Guard the lens of a small camera on the nose of a beach robot. It gets knocked when the robot runs into something; allow 10 N backward at the guard's lowest point. One guard goes on each side of the camera, so four a year, preferably all alike.

Datum: the camera's pivot, x forward, y up.
- The camera's sides are flat and 22 mm apart. Each has M2 threads at x 4 and 38, y 26.5.
- The lens barrel is 16 mm across and points 12° down. Its front is centred at x 51, y 9.
- The pivot screws and their bracket need the side face free for 10 mm round the pivot.

The guard must not stand in front of the lens.

A flat hook does the job: a bar along the camera's upper edge, with a beak that comes down beside the lens. Being flat, the same piece fits left and right. I print it in PETG lying down, so that the layers run along the beak and a knock doesn't split them.

The bar takes both M2 screws and stays above y 23, clear of the pivot. The beak reaches down to y 0, over the whole height of the lens. Its front edge slopes as the lens does and stays ahead of it, by 2.5 mm at the top, so a flat obstacle meets the two guards first. Each guard lies outside the camera's side, 11 mm from the middle, while the barrel's radius is 8 mm, so nothing crosses in front of the glass.

It is 4 mm thick, and the beak is 7.2 mm wide at its root. There, 10 N at the tip 24 mm below gives 7 MPa, which PETG bears easily.

CAD program (build123d, mm):

```python
"""Camera frame. A bent bar that guards the lens; x forward from the camera's pivot."""

from build123d import *

M2_CLEAR = 2.4
FRAME_T = 4
FRAME_SCREWS = [(4, 26.5), (38, 26.5)]


def holes(spots, d):
    """Round holes in the open sketch."""
    with Locations(*spots):
        Circle(d / 2, mode=Mode.SUBTRACT)


with BuildPart() as frame:
    with BuildSketch() as bar:
        Polygon((-4, 30), (-4, 23), (50, 24), (44, 1), (50, 0), (59, 30), align=None)
        fillet(bar.vertices(), 1.5)
        holes(FRAME_SCREWS, M2_CLEAR)
    extrude(amount=FRAME_T)

result = frame.part
```
